On the end of a wrist motor's shaft, one small piece has to carry a magnetic ring and centre a wire tube that turns at another speed. The shaft's end face is the datum, positive away from the motor.

The C45 shaft is 16.96 mm across with a 14 mm bore. A keyway leaves only 0.5 mm of its wall, so it bears no strong press fit. A circlip ends at -3.7 mm. The tube is 13 mm across and carries a 12 x 18 x 4 mm ball bearing from 1.2 to 5.2 mm. The ring is 31 mm inside, 36 mm outside and 4 mm thick; its underside belongs at 3.6 mm, on 0.5 mm of adhesive. Speed reaches 3,030 rpm, loads are slight, and the joint warms up in use. Quantity: 12,000 a year.

Warmth would loosen an aluminium hub on a steel shaft, so the hub is C45 as well, turned from tube and blackened.

It grips the shaft over 3.4 mm, which leaves 0.3 mm to the circlip. The fit is only 0.015 mm tight to spare the thin wall, and retaining compound helps it. A web 0.8 mm thick stops on the shaft's end. Its 14.6 mm hole clears the tube by 0.8 mm all round.

The bearing slides into an 18.012 mm bore with a 2 mm wall at the neck. The bore is 0.4 mm deeper than the bearing needs, so the web never rubs on it. A 36 mm disc, 1.5 mm thick, carries the ring at 3.1 mm, and a 30.96 mm pilot centres it while the adhesive sets.

The part in build123d (millimetres):

```python
"""Small encoder hub. The shaft's end face lies at z = 23.7, and z points away from the motor."""

from build123d import *

class Sizes:
    """A named set of sizes."""

    def __init__(self, **sizes):
        self.__dict__.update(sizes)


EASE = 0.3
LEAD_IN = 0.5
SLIP = 0.04
PRESS = 0.04
LIGHT_PRESS = 0.015  # on the small motor shaft's thin, ground seats
BEARING_FIT = 0.012  # the outer rings slide in H7 seats
LARGE_CLAMP = Sizes(rim=88, neck=83, bore=75, throat=68, outside=110, shoulder=112, screws=98, band=113)
TEETH = 16
SPIGOT_LENGTH = 7
WRIST_SCREWS = 8
LARGE = Sizes(
    name="Large", d=116, wall=4, port_d=LARGE_CLAMP.shoulder, blend=6, face=-63.5, end=-56, rim=37, slope=20,
    cap_screws={45: 16, 315: 16, 135: 30, 225: 30},
    cap_rows=[(56.8, 39, 20), (55.8, 47, 15), (54.2, 54.5, 11), (52, 59.5, 8.5), (48.5, 62.8, 7), (43, 64.2, 7)],
    gear=-50.7, flange_d=88, hub_d=30, hub=6, seal_od=111, seal=5,
    spline_od=85, spline=10, flex_d=62.4, brim=3, generator_d=61.2,  # size 25 strain wave gear
    roller_id=66, roller_od=110, roller_pcd=88, roller=20.7, outer_ring=19, floor=8,
    screw=4, screw_length=30, gear_pcd=102, gear_screws=12, spline_pcd=74, spline_screws=TEETH, spline_screw_length=25,
    tube_id=18, tube_od=21, shaft_id=24, journal=30, rotor_seat=32, lip_seat=35, lip_seal_od=45,
    bearing_od=42, bearing=7, collar_d=48, collar=3, cam_pcd=40, cam_screw=2.5, cam_screw_length=10,
    stator_od=80, stator_shrink=0.09, rotor_od=52, rotor_press=0.04, stack=22, winding=3, post_pcd=86, carrier_d=85,
    clutch_spring=Sizes(bore=30.4, d=41.6, sheet=0.55, free=6.7, fitted=2.7, newtons=300),
    bearing_spring=Sizes(bore=35, d=41.4, sheet=0.7, free=2.5, newtons=160),
    star_od=62, star_hub=44, washer_od=42, clip_groove=28.6, clip=1.5, tube_bearing_od=27, hub_seat=8,
    motor_ring=Sizes(bore=39, d=46, pairs=33, pole=2), output_ring=Sizes(d=34, pairs=32, pole=1.5),
    board_d=96, board_flat=42, boot=11,
    axis_socket=(-41.5, 0, 0), port_socket=(31, -12.5, 180), motor_socket=(19.5, 22.5, -35),  # x, y and facing
    axis_bus_socket=(-5.5, -18, -90), port_bus_socket=(37.5, -3.5, 0),
    rated=108, peak=150)
SMALL = Sizes(
    name="Small", d=77, wall=3.5, port_d=75, blend=5, face=-49, end=-48.3, rim=26, slope=23.5,
    cap_screws={60: 20, 300: 20, 180: 40},
    cap_rows=[(37.5, 28, 23.5), (36.7, 36, 16.5), (36, 44, 8.8), (34.2, 50.5, 2.8), (31.6, 54, 0.4), (27.5, 55.5, 0)],
    gear=-46, flange_d=58, hub_d=18, hub=10, seal_od=71, seal=4,
    spline_od=50, spline=6, flex_d=35.2, brim=2.4, generator_d=34,  # size 14 strain wave gear
    roller_id=38, roller_od=70, roller_pcd=54, roller=15.1, outer_ring=12, floor=6.5,
    screw=3, screw_length=20, gear_pcd=64, gear_screws=6, spline_pcd=44, spline_screws=WRIST_SCREWS, spline_screw_length=20,
    tube_id=10, tube_od=13, shaft_id=14, journal=17, rotor_seat=18, lip_seat=20, lip_seal_od=28,
    bearing_od=26, bearing=5, collar_d=23, collar=2,
    stator_od=50, stator_shrink=0.07, rotor_od=29, rotor_press=0.025, stack=15, winding=4, post_pcd=58, carrier_d=55,
    clutch_spring=Sizes(bore=17.4, d=23.6, sheet=0.3, free=4.3, fitted=2, newtons=80),
    bearing_spring=Sizes(bore=21, d=25.4, sheet=0.4, free=2.2, newtons=65),
    star_od=40, star_hub=26, washer_od=24, clip_groove=16.2, clip=1, tube_bearing_od=18, hub_seat=3.4,
    motor_ring=Sizes(bore=31, d=36, pairs=26, pole=2), output_ring=Sizes(d=29, pairs=32, pole=1.28),
    board_d=66, board_flat=26, boot=13.5,
    axis_socket=(-23, -7.6, 90), port_socket=(21.6, 2.6, 105), motor_socket=(17.8, 15.8, 15),  # x, y and facing
    axis_bus_socket=(-15.9, -3.2, 180), port_bus_socket=(24.1, -7.2, 15),
    rated=11, peak=28)
SPLINE_RECESS = 4.5
SEAL_LEAD_IN = (0.8, 2)
WEB = 4
WEB_RELIEF = 0.5
LIP_SEAL_SEAT = 3
CARRIER = 4
CARRIER_LIP = 1.5
STANDOFF = 20
THRUST_RING = 2.5
STAR = 2
WASHER = 1
WAVE_GAP = 1.5
HUB = Sizes(spigot=25, wall=2, disc=1.5, floor=0.8, relief=0.4)
TUBE_BEARING = 4
MOTOR_RING = Sizes(thick=4, bed=0.5, chip=1.2)
OUTPUT_RING = Sizes(thick=2.2, behind=0.5, tracks=3.6, chip=0.9)
READER_GAP = 0.5  # to each chip at its highest; a gauge that stands on the standoffs holds both rings there while their adhesive sets
CAP_BOSS = 7
for s in (LARGE, SMALL):  # heights of the faces that the parts stack on
    s.front_bearing = s.gear - 0.5 - s.bearing
    s.tube_seat = s.front_bearing - WAVE_GAP
    s.ring = s.gear + s.spline
    s.cam_top = s.ring - 0.5
    s.web = s.ring + s.roller + s.brim
    s.seal_top = s.gear + SPLINE_RECESS - SEAL_LEAD_IN[1] + 0.1
    s.underside = s.face if s is LARGE else s.face - SPIGOT_LENGTH
    s.screw_seat = s.underside + s.screw + 0.2
    s.input_seal = s.web + WEB_RELIEF + LIP_SEAL_SEAT
    s.stator = s.web + WEB_RELIEF + WEB + 1 + s.winding
    s.carrier = s.stator + s.stack + s.winding + 3
    s.deck = s.carrier + CARRIER
    s.thrust = s.deck - CARRIER_LIP
    s.star = s.thrust + THRUST_RING
    s.keyway = s.star + STAR - 0.5
    s.clutch = s.star + STAR + WASHER
    s.washers = [s.star + STAR] + [s.clutch + s.clutch_spring.fitted] * (s is LARGE)  # the second backs a spring that is wider than the circlip
    s.circlip = s.star + STAR + len(s.washers) * WASHER + s.clutch_spring.fitted
    s.board = s.deck + STANDOFF
    s.motor_code, s.code = (s.board - ring.chip - READER_GAP for ring in (MOTOR_RING, OUTPUT_RING))
    s.shelf = s.motor_code - MOTOR_RING.thick - MOTOR_RING.bed
    s.tube_shoulder = s.code - OUTPUT_RING.thick - OUTPUT_RING.behind - TUBE_BEARING
    s.shaft_end = s.tube_shoulder - HUB.relief - HUB.floor
    s.catch_y = -s.star_od / 2 - 2.5
    s.cap_screw_at = s.d / 2 - s.wall - CAP_BOSS / 2
    s.bearing_seat = s.bearing_od + BEARING_FIT
    s.tube_bearing = Sizes(journal=s.tube_od - 1, bearing_od=s.tube_bearing_od, bearing=TUBE_BEARING)
    for b in (s, s.tube_bearing):
        b.inner_ring_od = round(b.journal + 0.32 * (b.bearing_od - b.journal), 1)


def half_section(corners):
    """The section of a round piece from (radius, z) corners; a third number chamfers a corner or, if negative, rounds it."""
    with BuildSketch(Plane.XZ) as section:
        Polygon(*[corner[:2] for corner in corners], align=None)
        for r, z, ease in (corner for corner in corners if len(corner) == 3):
            vertex = section.vertices().sort_by_distance((r, z, 0))[0]
            if ease > 0:
                chamfer(vertex, ease)
            else:
                fillet(vertex, -ease)
    return section.sketch


def encoder_hub_section(s):
    """Steel like the shaft, so that heat leaves its fit alone: it is pressed into the large shaft's ground bore, or over the small one's
    ground end. It stops on the shaft's end, carries the motor's ring, and centres the cable tube by a ball bearing."""
    bore, pilot, rim = (s.tube_bearing_od + BEARING_FIT) / 2, (s.motor_ring.bore - SLIP) / 2, s.motor_ring.d / 2
    bottom, floor, under, top = s.shaft_end - s.hub_seat, s.shaft_end + HUB.floor, s.shelf - HUB.disc, s.tube_shoulder + TUBE_BEARING
    neck = bore + HUB.wall
    if s is LARGE:
        seat, lip = (HUB.spigot + PRESS) / 2, (s.tube_od + 1) / 2
        grip = [(lip, floor), (lip, bottom, EASE), (seat, bottom, LEAD_IN), (seat, s.shaft_end), (neck, s.shaft_end, EASE)]
    else:
        seat, lip = (s.journal - SLIP - LIGHT_PRESS) / 2, s.shaft_id / 2 + EASE
        grip = [(lip, floor), (lip, s.shaft_end), (seat, s.shaft_end), (seat, bottom, EASE), (neck, bottom, EASE)]
    return [*grip, (neck, under), (rim, under, EASE), (rim, s.shelf), (pilot, s.shelf), (pilot, top, EASE), (bore, top, EASE), (bore, floor)]


s = SMALL

with BuildPart() as hub:
    revolve(half_section(encoder_hub_section(s)), Axis.Z)

result = hub.part
```
